Background: inside a robot's forearm the drive turns a corner. A bevel gear on this part takes it from the long shaft, and a belt pulley at the other end passes it on to the wrist.

Distances are from the point where the two shafts' axes cross:
- Bevel gear with a 20 mm bore, from 15 to 20.5, backed by a shim against the bearing.
- Two ball bearings 20 x 37 x 9, side by side from 21 to 39.
- Pulley with an 8 mm bore, from 54.1 to 62.1, held by a set screw.
- Both gear and pulley use 2 x 2 x 6 keys.
- Nothing may reach below 11.5 or above 63.
- Peak torque 0.3 N m at up to 5,400 rpm. The belt pulls about 31 N more on one side than on the other.
- The part goes in from the pulley's side, with its bearings and gear already on.

Everything at the gear end has a 20 mm bore, so one ground journal of 20.01 mm serves both bearings, the shim and the gear. Bearings and gear are pressed on in turn from that end against a single collar, 24 mm across and 3 mm thick. The collar touches only the bearing's inner ring.

Above the collar the shaft drops to 14 mm and then to 8 mm for the pulley. The 14 mm part keeps the overhung length stiff under the belt's pull. Its shoulder at 54.1 mm sets the pulley's height, and so the line of the belt. The shaft ends at 62.1 mm, flush with the pulley and 0.9 mm below the limit.

Each keyseat is closed at both ends and 1.2 mm deep, so the key can't wander.

C45 bar is turned, keyseated and ground on the seats. The load is too small to call for hardening.

The part in CadQuery (millimetres):

```python
"""Cross shaft."""

import cadquery as cq

BEARING_GRIP = 0.01
COVER_Y = 39
BEND_BACK = 50
# from the apex: the shaft's end, the shim's seat
MITRE_BORE = 20
MITRE_NEAR = 12.5
MITRE_BACK = 21
BELT_W = 6
PULLEY_W = 8
PULLEY_BORE = 8
KEY_SUNK = {2: 1.2, 3: 1.8, 5: 3}  # DIN 6885


def keyseat(d, width, length, z):
    """The seat of a round-ended key in a shaft, on +x."""
    return (
        cq.Workplane("YZ", origin=(d / 2, 0, z))
        .slot2D(length, width, 90)
        .extrude(-KEY_SUNK[width])
    )


PULLEY_FLANGE = 1
BELT_PLAY = 0.3
PULLEY_SPAN = 2 * (PULLEY_FLANGE + BELT_PLAY) + BELT_W
LID_Y = (BEND_BACK - 1.5, BEND_BACK + 3.5)

end = LID_Y[1] + PULLEY_SPAN
lead = 0.3
seat_r = (MITRE_BORE + BEARING_GRIP) / 2
collar_r = 24 / 2
body_r = 14 / 2
pulley_r = PULLEY_BORE / 2

# (radius, z) points, with a chamfer on every outer corner
profile = [
    (0, MITRE_NEAR),
    (seat_r - lead, MITRE_NEAR),
    (seat_r, MITRE_NEAR + lead),
    (seat_r, COVER_Y),
    (collar_r - lead, COVER_Y),
    (collar_r, COVER_Y + lead),
    (collar_r, COVER_Y + 3 - lead),
    (collar_r - lead, COVER_Y + 3),
    (body_r, COVER_Y + 3),
    (body_r, end - PULLEY_W - lead),
    (body_r - lead, end - PULLEY_W),
    (pulley_r, end - PULLEY_W),
    (pulley_r, end - lead),
    (pulley_r - lead, end),
    (0, end),
]

result = (
    cq.Workplane("XZ")
    .polyline(profile)
    .close()
    .revolve(360, (0, 0, 0), (0, 1, 0))
    .cut(keyseat(MITRE_BORE, 2, 6, (MITRE_NEAR + MITRE_BACK) / 2))
    .cut(keyseat(PULLEY_BORE, 2, 6, end - PULLEY_W / 2))
)
```
